Two halves of a robot's sheet skirt meet at the front in a 1 mm seam. Design the piece behind it that joins them and also carries the front of a floor plate.

Datum: the seam's middle, on the skirt's inner face, at the chassis plate's top. Each skirt half has a 4.5 mm hole 11 mm from the seam and 89 up. The floor plate's underside is 100 up, with 4.5 mm holes 26 to each side and 15 inward. The chassis has M4 threads 14 to each side and 15 inward, whose screws are driven from above before the floor goes on. Skirt and floor are screwed on later, with no access behind. From 64 up, a scanner's housing begins 26.5 inward.

The floor weighs 1 kg and has seven such supports. Dry rooms; 50 a year.

Three faces have to be joined: chassis, skirt and floor. A C of 2 mm steel does it in one blank, laser cut and bent. It is 100 mm high and 66 wide, and its 24 mm legs end 2.5 mm short of the scanner.

The chassis screws sit 14 mm from the seam, right under the top leg, and a driver must reach them from above. So the top leg has a gap 38 mm wide in its middle. What remains is two 14 mm tabs at ±26, one on each side of the seam, for the floor.

Nobody can hold a nut once the skirt is on. The two skirt holes and the two tab holes are therefore 5.4 mm, for M4 clinch nuts. The feet have plain 4.5 mm holes. The nuts go in after zinc plating, which keeps their threads clean.

The tabs' bends begin at 96 up, and need a relief down to 95. A gap cut straight across at that height would end only 6 mm above the middles of the skirt nuts. An M4 clinch nut needs 6.9 mm to an edge; nearer, the edge bulges and the nut may turn, where nobody can hold it. So the upright's edge between the tabs lies at 96 up, which gives 7 mm, and only a relief slot 2 mm wide beside each tab goes down to 95. The slots' corners are 8.5 mm from the nuts' middles.

CAD program (build123d, mm):

```python
"""Front bracket. Joins the skirt's halves behind the front seam, and carries the slot floor on both sides of it."""

from math import radians, sin, tan
from build123d import *

CLEAR = {2: 2.4, 3: 3.4, 4: 4.5, 5: 5.5, 6: 6.6, 8: 9}
SKIN, BRACKET_T = 1.5, 2
CLINCH_HOLE = 5.4
SLOT_Z = 226
SKIRT_SCREW_Z = 213
BRACKET_LEG = 24
BRACKET_PITCH = 22
BRACKET_FOOT_Y = 15
FOOT_PITCH, TAB_W, FLOOR_T, FRONT_TAB_X = 28, 14, 2, 26
CHASSIS_Z, CHASSIS_T = 119, 5
CHASSIS_TOP = CHASSIS_Z + CHASSIS_T


def on(side, at, points):
    """Places on a face that looks along side ("+x" to "-z") and lies at that coordinate; points are its other two."""
    k, way = "xyz".index(side[1]), int(side[0] + "1")
    return [Plane((*p[:k], at, *p[k:]), x_dir=(0, 1, 0) if k == 0 else (1, 0, 0), z_dir=[way * (i == k) for i in range(3)]).location for p in points]


SIDES = (1, -1)
BRACKET_FEET = on("+z", BRACKET_T, [(s * FOOT_PITCH / 2, -BRACKET_FOOT_Y) for s in SIDES])
SKIRT_FACE = on("+y", SKIN, [(s * BRACKET_PITCH / 2, SKIRT_SCREW_Z - CHASSIS_TOP) for s in SIDES])
SKIRT_TAB, FRONT_TABS = (on("+z", SLOT_Z - CHASSIS_TOP, [(x, -BRACKET_FOOT_Y) for x in across]) for across in ((0,), (FRONT_TAB_X, -FRONT_TAB_X)))
DOWN = (Align.CENTER, Align.CENTER, Align.MAX)


def drill(places, d, depth, mouth=0):
    """Holes that go in from the places; mouth is the diameter of a 90 degree countersink. Threads are plain, at the major diameter."""
    with Locations(*places):
        Cylinder(d / 2, depth, align=DOWN, mode=Mode.SUBTRACT)
        if mouth:
            Cone(d / 2, mouth / 2, (mouth - d) / 2, align=DOWN, mode=Mode.SUBTRACT)


def block(x, y, z, mode=Mode.ADD):
    """A box between two coordinates on each axis."""
    with Locations((sum(x) / 2, sum(y) / 2, sum(z) / 2)):
        Box(*(abs(b - a) for a, b in (x, y, z)), mode=mode)


def about(width):
    return -width / 2, width / 2


def outline(corners, plane=Plane.XY):
    """A closed outline through corners (x, y) or (x, y, radius)."""
    points, runs = [Vector(c[0], c[1]) for c in corners], []
    for k, (corner, here) in enumerate(zip(corners, points)):
        back, ahead = (points[k - 1] - here).normalized(), (points[(k + 1) % len(points)] - here).normalized()
        radius, half = corner[2] if len(corner) > 2 else 0, radians(back.get_angle(ahead)) / 2
        runs.append((here + back * (radius / tan(half)), here + (back + ahead).normalized() * (radius / sin(half) - radius), here + ahead * (radius / tan(half))) if radius else (here,))
    with BuildSketch(plane) as sketch:
        with BuildLine():
            for before, run in zip(runs[-1:] + runs, runs):
                if (before[-1] - run[0]).length > 1e-6:
                    Line(before[-1], run[0])
                if len(run) == 3:
                    ThreePointArc(*run)
        make_face()
    return sketch.sketch


def strip(path, t, plane=Plane.XY):
    """The section of bent sheet that lies to the left of path. Bends have an inside radius of t, or their corner's third number."""
    points = [Vector(p[0], p[1]) for p in path]
    lefts = [Vector(0, 0, 1).cross(b - a).normalized() for a, b in zip(points, points[1:])]
    near, far = [], []
    for corner, here, before, after in zip(path, points, lefts[:1] + lefts, lefts + lefts[-1:]):
        across, turn = here + (before + after) * (t / (1 + before.dot(after))), before.cross(after).Z
        radius = corner[2] if len(corner) > 2 else t
        near.append((here.X, here.Y, radius + t * (turn > 0) if abs(turn) > 1e-6 else 0))
        far.append((across.X, across.Y, radius + t * (turn < 0) if abs(turn) > 1e-6 else 0))
    return outline(near + far[::-1], plane)


top = SLOT_Z - FLOOR_T - CHASSIS_TOP
with BuildPart() as part:
    extrude(strip([(-BRACKET_LEG, 0), (0, 0), (0, top), (-BRACKET_LEG, top)], BRACKET_T, Plane.YZ), FRONT_TAB_X + TAB_W / 2, both=True)
    block(about(2 * FRONT_TAB_X - TAB_W), (-BRACKET_LEG, 0), (top - 5, top), Mode.SUBTRACT)
    block(about(2 * FRONT_TAB_X - TAB_W - 4), (-BRACKET_T, 0), (top - 5, top - 4))  # edge 7 mm from the skirt nuts; leaves a 2 mm relief slot beside each tab
    drill(BRACKET_FEET, CLEAR[4], BRACKET_T)
    drill(SKIRT_FACE + FRONT_TABS, CLINCH_HOLE, 2 * BRACKET_T)

result = part.part
```
